- Job: joins two capillary tubes end to end in a liquid chromatograph; one fitting screws into each end.
- Datum: the mouth of each port, on the common axis. Both ends are alike.
- Fittings: 10-32 UNF, right hand, 4.83 × 0.794 mm, needing 5 mm of thread. They seal on a 40° included cone that starts at 4.04 mm diameter, 5 mm deep. The nose tip, 2.2 mm across, first touches 7.5 mm deep and advances up to 0.6 mm.
- Tubes: 1.59 mm outside, 0.5 mm bore. Each needs centring and its own stop beyond the nose.
- Swept volume between the tubes: 0.4 µl at most.
- Loads: 350 bar inside; 0.45 N m of tightening torque, resisted by the user's fingers.
- Environment: water, alcohols and acetonitrile, 4 to 100 °C; autoclaved at 121 °C. No metal.
- Room: 28 mm long, 15 mm across.
- Tooling: steel pins of 0.5 mm do not last.
- Quantity: 20,000 a year.

The liquid, the heat and the ban on metal lead me to PEEK. With a 9.8 mm barrel and a 2.2 mm wetted bore, 350 bar gives 39 MPa of hoop stress, well under its yield of about 100 MPa at room temperature.

I have it injection moulded, with an unscrewing core for each port. Thread, cone and pilot then run true, and no parting line crosses the seal. The 1.65 mm pilot centres the tube within 0.03 mm, and a flat floor 10.8 mm deep stops it.

The 1.4 mm web between the floors keeps the swept volume to 0.29 µl. Its 0.5 mm hole is drilled, since a pin that thin would not last. Moulded spots, 0.7 mm across, start the drill and keep the burr below the floor.

Fingers could slip on a plain barrel, so two opposite pads, 6.6 by 5.5 mm, give them flats and edges. The pads have 2° of draft.

The model, in OpenSCAD:

```openscad
// Body. Axis along X, origin in the middle of the web.

$fn = 96;

thread_d = 4.83;
port_thread_l = 5;  // the seat starts where the thread ends
port_minor_d = 4.04;
mouth_chamfer = 0.3;  // outside the major diameter; it runs on down to the crests
seat_angle = 40;  // included
pilot_d = 1.65;  // centres the tube
web = 1.4;  // between the two floors that stop the tubes
through_d = 0.5;
// in each floor: starts the drill, and keeps its burr below the tube's stop
spot_d = 0.7;
spot_depth = 0.3;
body_d = 9.8;
body_l = 23;
body_edge_r = 0.15;
pad_l = 6.6;
pad_w = 5.5;
pad_r = 0.25;
pad_h = 0.3;  // above the barrel; its twin underneath gives fingers a second flat
pad_draft = 2;
eps = 0.01;

// Gain in diameter a millimetre along a cone.
function slope(included) = 2 * tan(included / 2);

// Depth from the port's mouth at which the seat is d across.
function seat_depth(d) = port_thread_l + (port_minor_d - d) / slope(seat_angle);

port_depth = (body_l - web) / 2;
axis_z = body_d / 2 + pad_h;

// A round solid about X, from [x, diameter] steps in rising x.
module turned(steps) {
    rotate([0, 90, 0])
        rotate_extrude()
            polygon([
                [0, steps[0][0]],
                for (s = steps) [s[1] / 2, s[0]],
                [0, steps[len(steps) - 1][0]]
            ]);
}

// The 10-32 coned port at the body's +X end: floor with its spot, pilot, seat, thread and mouth.
module port_room() {
    steps = [
        [port_depth + spot_depth, spot_d - spot_depth * slope(90)],
        [port_depth, spot_d],
        [port_depth, pilot_d],
        [seat_depth(pilot_d), pilot_d],
        [port_thread_l, port_minor_d],
        [port_thread_l, thread_d],
        [mouth_chamfer, thread_d],
        [0, thread_d + 2 * mouth_chamfer],
        [-eps, thread_d + 2 * mouth_chamfer]
    ];
    turned([for (s = steps) [body_l / 2 - s[0], s[1]]]);
}

module barrel() {
    rotate([0, 90, 0])
        rotate_extrude()
            intersection() {
                offset(r = body_edge_r)
                    square([body_d - 2 * body_edge_r, body_l - 2 * body_edge_r], center = true);
                translate([0, -body_l / 2])
                    square([body_d, body_l]);
            }
}

// One corner of a grip pad: drafted side, rounded top edge.
module pad_corner() {
    arc_z = axis_z - pad_r;
    arc_x = 2 * pad_r - arc_z * tan(pad_draft) - pad_r / cos(pad_draft);
    arc_steps = 16;
    rotate_extrude()
        polygon([
            [0, 0],
            [2 * pad_r, 0],
            for (i = [0 : arc_steps])
                let (a = pad_draft + (90 - pad_draft) * i / arc_steps)
                [arc_x + pad_r * cos(a), arc_z + pad_r * sin(a)],
            [0, axis_z]
        ]);
}

// Both pads, joined through the barrel.
module grip_pads() {
    flare = axis_z * slope(2 * pad_draft);
    hull()
        for (x = [-1, 1], y = [-1, 1], side = [0, 1])
            translate([x * ((pad_l + flare) / 2 - 2 * pad_r),
                       y * ((pad_w + flare) / 2 - 2 * pad_r), 0])
                mirror([0, 0, side])
                    pad_corner();
}

ported = true;

difference() {
    union() {
        barrel();
        grip_pads();
    }
    if (ported) {
        // Two ports, and the hole through the web
        for (a = [0, 180])
            rotate([0, 0, a])
                port_room();
        rotate([0, 90, 0])
            cylinder(d = through_d, h = 2 * web, center = true);
    }
}
```
